This is the body of a robot's wrist joint. Datum: the joint axis z crosses the side axis x at 0; the output is at −z.

- Gear unit: Ø79, seats at z = −12 on a Ø48 pilot; six M4 on a 71 circle, screwed from below.
- Lip seal Ø81 × 5 below the gear. A turning Ø85 ring starts at z = −44.
- Motor: stator Ø52, z 2 to 14; its windings stand out 3.2 at each end, and its leads leave at the top, 278° from +x. Front bearing Ø26 × 5, z −7 to −2, on a wave washer squeezed to 0.8.
- End plate: Ø79, lands at z = 20 with a Ø52 pilot; three M3 on a 61 circle, at 90°, 210° and 330° from +x.
- Solenoid 9 × 12 × 16, hung from that plate 34.2 off the axis, 128° from +x.
- Side: the next link's cup, Ø75 H7, 11 deep, mouth at x = 49, with eight radial M3 screws 7.5 in, the first 22.5° from a 4 mm key pin toward −z. A 1.5 mm O-ring lies in its mouth, round the spigot's root.
- Cap: closes on a flat rim 22.7 up the axis, rising 27° toward the side opening.

Wires run from above the end plate to the side opening. Shock torque 70 N m; IP54. 3,000 a year.

Gear, bearing and motor must share one axis, so a single casting holds all their seats. The motor stands in a sleeve of 59 outside and 52 bore. The end plate's pilot enters that same bore, which lines up the rear bearing.

Round the sleeve I leave a room of 81 mm: 11 mm for wires and solenoid between three screw lugs, with a shallow flat milled on the sleeve beside the solenoid. The room leads into the side opening, a shape that only a sand core can form. At 3,000 a year that means gravity die casting in A356, milled from below, above and the side, with the part tilted 27° for the rim, and painted. The spigot's eight radial threads are drilled with the part turned step by step about x.

A 7 mm deck between gear and motor gives the M4 screws 7 mm of thread. The shell is 4.5 thick at its crown and thins to 2 at the seal seat, where the barrel narrows to meet the Ø85 ring across a 0.5 gap.

The side spigot is 10.5 long. Its M3 threads lie 0.15 nearer the face than the cup's screws, which wedges the seam shut.

CAD program (build123d, mm):

```python
"""Small housing."""

import math
from functools import cache
from build123d import *

EFFICIENCY = 0.8
CLOSE_PLAY = 0.02
LEAD_IN = 0.5
BEARING_PRESS = 0.01
DOWEL_SLIP = 0.03
KEY_PIN = (4, 8)
SEAM_DRAW = 0.15
JOINT_SEAL_WIDTH = 5
BAND_THICK = 1.5
SEAL_DEPTH = 1.25


class LARGE_SEAM:
    name, d, ring, band = "Large", 115, 7, 12
    spigot, bore, length = 102, 90, 15.5
    screw, screw_length, screws, screw_at = 4, 10, 12, 11


class ELBOW_SEAM(LARGE_SEAM):
    name, d = "Elbow", 95
    spigot, bore = 82, 70


class SMALL_SEAM:
    name, d, ring, band = "Small", 85, 4, 9
    spigot, bore, length = 75, 65, 10.5
    screw, screw_length, screws, screw_at = 3, 8, 8, 7.5


for seam in (LARGE_SEAM, ELBOW_SEAM, SMALL_SEAM):
    seam.pilot = seam.spigot - CLOSE_PLAY
    seam.gland, seam.slot_floor = seam.pilot + 2 * SEAL_DEPTH, seam.screw_at - KEY_PIN[0] / 2 - 0.5


class LARGE:  # J1, J2, J3
    name, seam, d, top, out, port = "Large", LARGE_SEAM, 120, 80, -80, 66
    neck, blend, rim, trim, cap_round, dish, post_circle, post_angles = 110, 18, 30.2, 42.5, 6, 86, 100, (45, 135, 225, 315)
    room, deck, sleeve, lug_circle, lug_angles = 110, -6, 86, 87, (67.5, 157.5, 247.5, 337.5)
    gear, gear_face, gear_seat, gear_d, gear_flange, gear_pilot = 25, -57, -15, 107, 16, 67
    gear_circle, gear_screw, gear_screws, gear_screw_length = 96, 5, 8, 25
    case_d, rollers, nose, inner_ring, spline = 86, 70, 64, 14, 64
    out_circle, out_screw, out_screws, out_screw_length = 42, 8, 8, 16
    bearing, shaft, bearing_d, bearing_w, inner_race, front_bearing = "6805", 25, 37, 7, 28.8, -8.5
    stator, air_gap, stack, winding, rotor_seat, collar = 80, 49, (0, 30), 5, 28, 29.6
    tube, guide, guide_d, nut_thread, shaft_seal_width, joint_seal = 15, "6702", 21, 20, 5, (100, 110)
    well, star_hub, pin_radius, pin_angle, key_angle, pad_angles = 93, 44, 47.8, 100, 0, (160, 219)
    channels = dict(port=(33, 13), motor=(294, 13), brake=(120, 7))  # angle and width of the wires' ways past the brake
    peak, speed, watts, amps = 157, 180, 550, 10.3
    brake_seat, brake_force = 35, 500
    plug, motor_plug, motor_nets, bundle = "XT30 2", "MR30 3", ("U", "V", "W"), 3.2
    grams = dict(outer=620, inner=330, circular=310, flex=70, cam=170, stator=740, rotor=260, spring=9)


class SMALL:  # J4, J5, J6
    name, seam, d, top, out, port = "Small", SMALL_SEAM, 90, 60, -57, 49
    neck, blend, rim, trim, cap_round, dish, post_circle, post_angles = 81, 14, 22.7, 33, 5, 58, 71, (60, 180, 300)
    room, deck, sleeve, lug_circle, lug_angles = 81, -5, 59, 61, (90, 210, 330)
    gear, gear_face, gear_seat, gear_d, gear_flange, gear_pilot = 17, -41, -12, 79, 13, 48
    gear_circle, gear_screw, gear_screws, gear_screw_length = 71, 4, 6, 20
    case_d, rollers, nose, inner_ring, spline = 63, 50, 45, 11, 43
    out_circle, out_screw, out_screws, out_screw_length = 27, 5, 6, 12
    bearing, shaft, bearing_d, bearing_w, inner_race, front_bearing = "6803", 17, 26, 5, 19.9, -7
    stator, air_gap, stack, winding, rotor_seat, collar = 52, 32.5, (2, 14), 3.2, 19.5, 21.6
    tube, guide, guide_d, nut_thread, shaft_seal_width, joint_seal = 12, "6701", 18, 16, 3, (72, 81)
    well, star_hub, pin_radius, pin_angle, key_angle, pad_angles = 65, 33, 34.2, 128, 180, (188, 250)
    channels = dict(port=(44, 10), motor=(278, 11), brake=(158, 7))
    peak, speed, watts, amps = 54, 225, 150, 2.8
    brake_seat, brake_force = 25, 150  # the joint's brake slips at 0.5 N m on the motor's shaft
    plug, motor_plug, motor_nets, bundle = "Micro-Fit 2x1", "Micro-Fit 2x3", ("WINDING", None, "GND", "W", "V", "U"), 2.1
    grams = dict(outer=270, inner=135, circular=160, flex=25, cam=70, stator=150, rotor=48, spring=2.5)


RIM_TILT = 27
RUNNING_GAP = 0.5
PILOT_DEPTH = 3
PRELOAD_GAP = 0.8
BEARING_LIP = 1.2
PLATE_THICK, LUG_D, PLATE_SCREW, PLATE_SCREW_LENGTH = 4, 8.5, 3, 10
STAR_LIFT = 1.8
STAR_THICK = 1.5
STAR_GAP = 0.3
SPRING_GAP = 3
BRAKE_SHIM, ENCODER_SHIM = (5, 0.5), (1.5, 0.3)  # width, and middle thickness: each is picked when the module is built
NUT_PILOT = 1.4
NUT_THREAD = 4.2
PIN_D = 5
SOLENOID = (9, 12, 16)
SOLENOID_ROOM = 1
CAP_POST = 12
BOARD_THICK = 1.6
TUBE_WALL = 1
GUIDE_WIDTH = 4
LEAD_WAY = 12
RING_THICK = 2
READER_GAP = 1.3
for s in (LARGE, SMALL):
    s.bottom = s.out + s.seam.ring + s.seam.band + RUNNING_GAP
    s.gear_bore, s.lip_bore, s.web = s.gear_d + 1, s.bearing_d - 3, s.front_bearing + s.bearing_w
    s.plate, s.trough = s.top - 36, s.stack[0] - s.winding - 0.8
    s.sleeve_top, s.rear_bearing = s.plate - PLATE_THICK, s.plate - BEARING_LIP - s.bearing_w
    s.star_top = s.plate + STAR_LIFT + STAR_THICK
    s.spring_foot = s.star_top + STAR_THICK + BRAKE_SHIM[1]
    s.spring_seat, s.nut = s.spring_foot + SPRING_GAP, s.plate + STAR_LIFT + ENCODER_SHIM[1]
    s.shoulder = s.nut + NUT_PILOT
    s.guide_seat = s.shoulder + NUT_THREAD
    s.rings = s.guide_seat + GUIDE_WIDTH
    s.tube_top, s.tube_bore = s.rings + RING_THICK, s.tube - 2 * TUBE_WALL
    s.board = s.tube_top + READER_GAP
    s.plate_d, s.star_d, s.cap_seat = s.room - 2, 2 * (s.pin_radius - STAR_GAP) - PIN_D, s.board + BOARD_THICK + CAP_POST
    s.cup_floor, s.seal_floor = s.out + s.seam.length + RUNNING_GAP, s.bottom + JOINT_SEAL_WIDTH + 0.2
    s.cam_bore, s.cam_top, s.journal = s.shaft - 1, s.gear_seat - 0.5, s.shaft + BEARING_PRESS
    s.rated = round(EFFICIENCY * s.watts / math.radians(s.speed))
BOTTOM = (Align.CENTER, Align.CENTER, Align.MIN)
TOP = (Align.CENTER, Align.CENTER, Align.MAX)


def polar(d, angles):
    return [(d / 2 * math.cos(math.radians(a)), d / 2 * math.sin(math.radians(a))) for a in angles]


def spaced(count, start=0):
    return [start + 360 * k / count for k in range(count)]


def level(points, z, turn=Rot()):
    return [Pos(x, y, z) * turn for x, y in points]


def radial(radius, z, angles):
    """Places on a barrel, each with its z pointing outward."""
    return [Rot(0, 0, a) * Pos(radius, 0, z) * Rot(0, 90, 0) for a in angles]


def chamfered(profile):
    """Corners (diameter, z, chamfer) as plain corners (diameter, z)."""
    corners = []
    for k, (d, z, *cut) in enumerate(profile):
        if not cut:
            corners.append((d, z))
        for other in (profile[k - 1], profile[(k + 1) % len(profile)]) if cut else ():
            share = cut[0] / math.hypot((other[0] - d) / 2, other[1] - z)
            corners.append((d + (other[0] - d) * share, z + (other[1] - z) * share))
    return corners


def turned(profile, mode=Mode.ADD):
    """Revolves a profile of (diameter, z) about z."""
    with BuildSketch(Plane.XZ) as half:
        corners = [(-d / 2, z) for d, z in chamfered(profile)]
        with BuildLine():
            Polyline(*corners, close=True)
        make_face()
    return revolve(half.sketch, Axis.Z, mode=mode)


def ring(d, bore, z0, z1, mode=Mode.ADD):
    return turned([(bore, z0), (d, z0), (d, z1), (bore, z1)], mode)


def holes(places, d, depth):
    """Flat-bottomed holes that go in against each place's z."""
    with Locations(*places):
        Cylinder(d / 2, depth, align=TOP, mode=Mode.SUBTRACT)


def seam_places(seam, draw=0, angles=None):
    """The screws of a seam whose faces meet at z = 0, with the cup above."""
    return radial(seam.d / 2 - BAND_THICK - 0.3, seam.screw_at - draw, angles or spaced(seam.screws, 180 / seam.screws))


def spigot_holes(frame, seam):
    holes([frame * p for p in seam_places(seam, SEAM_DRAW)], seam.screw, seam.screw_length + 2)
    with Locations(frame * Pos(seam.pilot / 2, 0, seam.slot_floor)):  # slot for the key pin
        Box(seam.pilot - seam.bore + 2, KEY_PIN[0] + DOWEL_SLIP, seam.length, align=BOTTOM, mode=Mode.SUBTRACT)


def spigot(seam):
    with BuildPart() as part:
        turned([(seam.bore, -1), (seam.pilot, -1), (seam.pilot, seam.length, LEAD_IN), (seam.bore, seam.length)])
        spigot_holes(Pos(), seam)
    return part.part


def slanted(height, tilt):
    return Plane(Pos(0, 0, height) * Rot(0, -tilt, 0))


def port_frame(s):
    return Pos(s.port, 0, 0) * Rot(0, 90, 0)


@cache
def housing_skin(s, stock=0):
    """A crowned barrel that blends into its side port, cut on the slant for the cap."""
    reach = 25 - s.bottom
    end = (s.d - (s.d - s.seam.d) * (reach / s.bottom) ** 2) / 2
    with BuildPart() as part:
        with BuildSketch(Plane.XZ):
            with BuildLine():
                ThreePointArc((-end, -reach), (-s.d / 2, 0), (-end, reach))
                Polyline((-end, reach), (0, reach), (0, -reach), (-end, -reach))
            make_face()
        revolve(axis=Axis.Z)
        with BuildSketch(Plane.YZ):
            Circle(s.neck / 2)
        extrude(amount=s.port + 25)
        fillet(part.edges().filter_by(GeomType.BSPLINE), s.blend)
        split(bisect_by=Plane.YZ.offset(s.port + stock), keep=Keep.BOTTOM)
        split(bisect_by=Plane.XY.offset(s.bottom - stock), keep=Keep.TOP)
        split(bisect_by=slanted(s.rim, RIM_TILT).offset(stock), keep=Keep.BOTTOM)
    return part.part


@cache
def housing_room(s, stock=0):
    """The cored room round the motor sleeve, and the cable way from it to the port."""
    top = s.sleeve_top + stock
    with BuildPart() as part:
        with BuildSketch(Plane.XY):
            Polygon((0, 0), (s.port + 40, 0), (s.port + 40, s.seam.bore / 2), (s.port - 2, s.seam.bore / 2), (0, s.room / 2 - 2), align=None)
        revolve(axis=Axis.X)
        turned([(0, s.out), (s.gear_bore + 7, s.out), (s.gear_bore + 7, s.deck, 2), (0, s.deck)], Mode.SUBTRACT)
        ring(s.room, 0, s.deck, s.top + 10)
        turned([(0, s.deck), (s.sleeve + 3, s.deck), (s.sleeve, s.deck + 1.5), (s.sleeve, top), (0, top)], Mode.SUBTRACT)
        holes(level(polar(s.lug_circle, s.lug_angles), top), LUG_D, top - s.deck)
    return part.part


def housing_bores(s):
    """From the output side: seal seat, gear bore, gear pilot, bearing lip and seat, winding room, stator seat."""
    recess, lip = s.gear_seat + PILOT_DEPTH, s.front_bearing - PRELOAD_GAP
    return [(s.joint_seal[1], s.bottom, s.seal_floor), (s.gear_bore, s.seal_floor, s.gear_seat), (s.gear_pilot, s.gear_seat, recess), (s.lip_bore, recess, lip),
            (s.bearing_d, lip, s.web), (s.stator - 3, s.web, s.stack[0]), (s.stator, s.stack[0], s.sleeve_top)]


def brake_frame(s):
    return Rot(0, 0, s.pin_angle) * Pos(s.pin_radius, 0, s.sleeve_top)


def solenoid_flat(s):
    """The foot of the flat that is milled on the motor's sleeve beside the solenoid."""
    return brake_frame(s) * Pos(-SOLENOID[0] / 2 - SOLENOID_ROOM, 0, -SOLENOID[2] - SOLENOID_ROOM)


s = SMALL

with BuildPart() as part:
    add(housing_skin(s))
    ring(s.room - 1, 0, s.deck, s.sleeve_top + 1)
    add(housing_room(s), mode=Mode.SUBTRACT)
    add(port_frame(s) * spigot(s.seam))
    turned([(0, s.bottom), *[(d, z) for d, *ends in housing_bores(s) for z in ends], (0, s.sleeve_top)], Mode.SUBTRACT)
    for d, z, way in ((s.joint_seal[1], s.bottom, 1), (s.stator, s.sleeve_top, -1)):
        turned([(0, z), (d + 2 * LEAD_IN, z), (d - 2, z + way * (LEAD_IN + 1)), (0, z + way * (LEAD_IN + 1))], Mode.SUBTRACT)
    if s is LARGE:  # trough for the winding
        ring(s.stator - 3, s.air_gap, s.trough, s.web, Mode.SUBTRACT)
    holes(level(polar(s.gear_circle, spaced(s.gear_screws)), s.deck), s.gear_screw, s.deck - s.gear_seat)
    holes(level(polar(s.lug_circle, s.lug_angles), s.sleeve_top), PLATE_SCREW, PLATE_SCREW_LENGTH - 2)
    with Locations(Rot(0, 0, s.channels["motor"][0]) * Pos(s.stator / 2, 0, s.stack[1])):  # way out for the motor's leads
        Box(s.sleeve - s.stator + 2, LEAD_WAY, s.top, align=BOTTOM, mode=Mode.SUBTRACT)
    with Locations(solenoid_flat(s)):
        Box(2 * SOLENOID_ROOM, 2 * SOLENOID[1], s.top, align=(Align.MIN, Align.CENTER, Align.MIN), mode=Mode.SUBTRACT)

result = part.part
```
